We need the layer of a robot's pedestal that carries the base motor. x and y run from the base axis, z from the table.

- Shells: 192 mm square outside, 3 mm walls, centred on x = 25. The lower ends at z = 107, the upper starts at 127. M6 tie bolts pass at x = 25 ± 88.5, y = ±88.5. Both shells have 4 mm dowel holes, 6 deep, at (25, ±90.5).
- Motor plate: 92 x 62 x 6, centred on (60, 45), top at z = 121, M4 threads at (22, 65), (98, 65) and (98, 25). It slides 10 mm towards -x and 3 towards +x, drawn by an M3 screw from the back at y = 45, z = 118.
- The motor comes from below with its 44.2 mm pulley fitted.
- Two cables loop below and rise at the base axis.

Belt pull peaks at 123 N; the column carries 180 N m of tilt. Dry indoor use, 100 a year.

This layer is both a length of the column and a motor shelf. I mill it from 6061 plate: a 3 mm rim, 20 mm high, continues the shells' walls, with a 6 mm deck at its top. As a square tube the rim sees only 180,000 x 96 / 13.5 million = 1.3 MPa from the tilt.

The deck stays whole only in the corner over the motor plate. Elsewhere large openings leave a ledge about 9 mm wide, so cables and hands pass freely.

The motor's opening is 59 x 46 mm. That leaves 0.9 mm beside the pulley across the slide, and covers the full 13 mm of travel. Three slots of the same travel take the locking screws, and a 3.4 mm hole in the back wall takes the jack screw.

Bosses inside the rim surround the tie bolts and dowels. The dowel holes run right through at 3.98 mm, so one pressed pin at each side locates both shells.

The model, in build123d:

```python
"""Motor deck."""

from functools import cache
from typing import NamedTuple
from build123d import *

EDGE = 2
SEAM = 0.6
WALL = 3
RIB_R = 4.5
POCKET_R = 6.5
PRESS = 0.02
PED, PED_X, PED_TOP = 192, 25, 205
PED_SEAMS = (107, 127)
PED_RIB_PITCH, PED_RIB_AT, TIE_AT, TIE_RIB_R = 52, 90.5, 88.5, 6.5
DECK_T = 6
J1_MOTOR_AT, J1_PLATE, J1_PLATE_LOCKS = (60, 45), (92, 62, 6), ((-38, 20), (38, 20), (38, -20))
TAKE_UP, SLACKEN = 3, 10  # belt tension slots; the J1 motor comes in so far that its belt lifts over the pulleys' flanges
WAYS = {"+x": (1, 0, 0), "-x": (-1, 0, 0), "+y": (0, 1, 0), "-y": (0, -1, 0), "+z": (0, 0, 1), "-z": (0, 0, -1)}


def facing(way, x=0, y=0, z=0):
    """A place on a face whose outward normal is way."""
    return Plane((x, y, z), x_dir=(0, 1, 0) if way[1] == "x" else (1, 0, 0), z_dir=WAYS[way]).location


def grid(at, pitch, z=0):
    return [at * Pos(i * pitch[0] / 2, j * pitch[1] / 2, z) for i in (-1, 1) for j in (-1, 1)]


J1_PLATE_AT = facing("+z", *J1_MOTOR_AT, PED_SEAMS[1] - DECK_T - J1_PLATE[2])
CAP = "ISO4762"
FLUSH = "ISO10642"
CLEARANCE = {3: 3.4, 4: 4.5, 5: 5.5, 6: 6.6}
COUNTERBORE = {3: 6, 4: 8, 5: 9.5, 6: 11}


class Screws(NamedTuple):
    """A pattern of screws. Each place lies on the outer face, z outward; the head bears sunk below it."""
    kind: str
    m: int
    length: float
    grip: float  # from the head to the tapped piece
    places: list
    sunk: float = 0
    through: float = 0  # thickness of the tapped piece, if the thread runs through it


PED_DOWELS, BASE_DOWELS = ([(PED_X + s * k, s * PED_RIB_AT) for s in (-1, 1)] for k in (0, PED_RIB_PITCH))
TIE_BOLTS = Screws(CAP, 6, 130, PED_SEAMS[1] - 6.5, grid(facing("-z", PED_X), (2 * TIE_AT, 2 * TIE_AT)), 6.5)
J1_PLATE_SCREWS = Screws(CAP, 4, 12, DECK_T, [J1_PLATE_AT * Pos(*p, J1_PLATE[2] + DECK_T) for p in J1_PLATE_LOCKS], through=J1_PLATE[2])
JACK_SCREW = Screws(CAP, 3, 25, PED_X + PED / 2 - J1_MOTOR_AT[0] - J1_PLATE[0] / 2,
                    [facing("+x", PED_X + PED / 2, J1_MOTOR_AT[1], J1_PLATE_AT.position.Z + J1_PLATE[2] / 2)])
BELOW = (Align.CENTER, Align.CENTER, Align.MAX)


def drill(places, d, depth, start=0):
    with Locations([p * Pos(0, 0, -start) for p in places]):
        Cylinder(d / 2, depth, align=BELOW, mode=Mode.SUBTRACT)


def sink(places, mouth, d):
    with Locations(places):
        Cone(d / 2, mouth / 2, (mouth - d) / 2, align=BELOW, mode=Mode.SUBTRACT)


def clear(s):
    """The holes that a pattern of screws passes through."""
    drill(s.places, CLEARANCE[s.m], s.sunk + s.grip)
    if s.sunk:
        drill(s.places, COUNTERBORE[s.m], s.sunk)
    if s.kind == FLUSH:
        sink(s.places, 2.24 * s.m, CLEARANCE[s.m])


def box(x0, x1, y0, y1, z0, z1, mode=Mode.ADD):
    with Locations(((x0 + x1) / 2, (y0 + y1) / 2, (z0 + z1) / 2)):
        return Box(abs(x1 - x0), abs(y1 - y0), abs(z1 - z0), mode=mode)


def prism(sketch, axis, start, end, mode=Mode.SUBTRACT):
    """Extrudes a sketch whose coordinates are the two other axes, in their order."""
    low, high = sorted((start, end))
    plane = {"x": Plane.YZ.offset(low), "y": Plane.XZ.offset(-high), "z": Plane.XY.offset(low)}[axis]
    extrude(plane * sketch, amount=high - low, dir=plane.z_dir, mode=mode)


def room(u0, u1, v0, v1, r, bosses=()):
    """A pocket's outline with corners of radius r, also round its bosses (u, v, radius)."""
    with BuildSketch() as outline:
        with Locations(((u0 + u1) / 2, (v0 + v1) / 2)):
            Rectangle(u1 - u0 - 2 * r, v1 - v0 - 2 * r)
        for u, v, radius in bosses:
            with Locations((u, v)):
                Circle(radius + r, mode=Mode.SUBTRACT)
        offset(outline.faces().sort_by(SortBy.AREA)[-1], amount=r, kind=Kind.ARC, mode=Mode.REPLACE)
    return outline.sketch


def bosses_at(points, radius):
    return [(u, v, radius) for u, v in points]


def seam(part, axis, end):
    """Breaks the outline of a face that meets the next piece."""
    chamfer(part.faces().sort_by(axis)[end].outer_wire().edges(), SEAM)


@cache
def skin(x0, x1, y0, y1, z0, z1):
    """The outside of a link: a box with all twelve edges chamfered."""
    limits = {"x": (x0, x1), "y": (y0, y1), "z": (z0, z1)}
    with BuildPart() as body:
        for axis in "xyz":
            (u0, u1), (v0, v1) = (limits[other] for other in "xyz" if other != axis)
            with BuildSketch(mode=Mode.PRIVATE) as section:
                with Locations(((u0 + u1) / 2, (v0 + v1) / 2)):
                    Rectangle(u1 - u0, v1 - v0)
                chamfer(section.vertices(), EDGE)
            prism(section.sketch, axis, *limits[axis], mode=Mode.ADD if axis == "x" else Mode.INTERSECT)
    return body.part


def cut_from(outside, x=(-500, 500), y=(-500, 500), z=(-500, 500)):
    """Starts a piece as a slice of its link's skin."""
    add(skin(*outside))
    box(*x, *y, *z, mode=Mode.INTERSECT)


PED_SKIN = (PED_X - PED / 2, PED_X + PED / 2, -PED / 2, PED / 2, 0, PED_TOP)
TIE_RIBS = bosses_at([(p.position.X, p.position.Y) for p in TIE_BOLTS.places], TIE_RIB_R)
PED_INSIDE = (PED_X - PED / 2 + WALL, PED_X + PED / 2 - WALL, -PED / 2 + WALL, PED / 2 - WALL)


def dowel_holes(points, way, z, d, depth):
    drill([facing(way, *p, z) for p in points], d, depth)


low, high = PED_SEAMS
x, y = J1_MOTOR_AT
with BuildPart() as deck:
    cut_from(PED_SKIN, z=PED_SEAMS)
    seam(deck, Axis.Z, 0)
    seam(deck, Axis.Z, -1)
    prism(room(*PED_INSIDE, POCKET_R, bosses_at(PED_DOWELS, RIB_R) + TIE_RIBS), "z", low, high - DECK_T)
    prism(room(x - SLACKEN - 23, x + TAKE_UP + 23, y - 23, y + 23, 20), "z", low, high)
    prism(room(PED_X - 84, PED_X + 84, -84, 8, 12), "z", low, high)
    prism(room(PED_X - 84, 4, -16, 84, 12), "z", low, high)
    prism(room(-20, 16, -16, 20, 12), "z", low, high)
    with BuildSketch(*[p * Pos((TAKE_UP - SLACKEN) / 2, 0) for p in J1_PLATE_SCREWS.places]):
        SlotCenterToCenter(TAKE_UP + SLACKEN, CLEARANCE[4])
    extrude(amount=-DECK_T, mode=Mode.SUBTRACT)
    drill(JACK_SCREW.places, CLEARANCE[JACK_SCREW.m], WALL)
    clear(TIE_BOLTS)
    dowel_holes(PED_DOWELS, "+z", high, 4 - PRESS, high - low)

result = deck.part
```
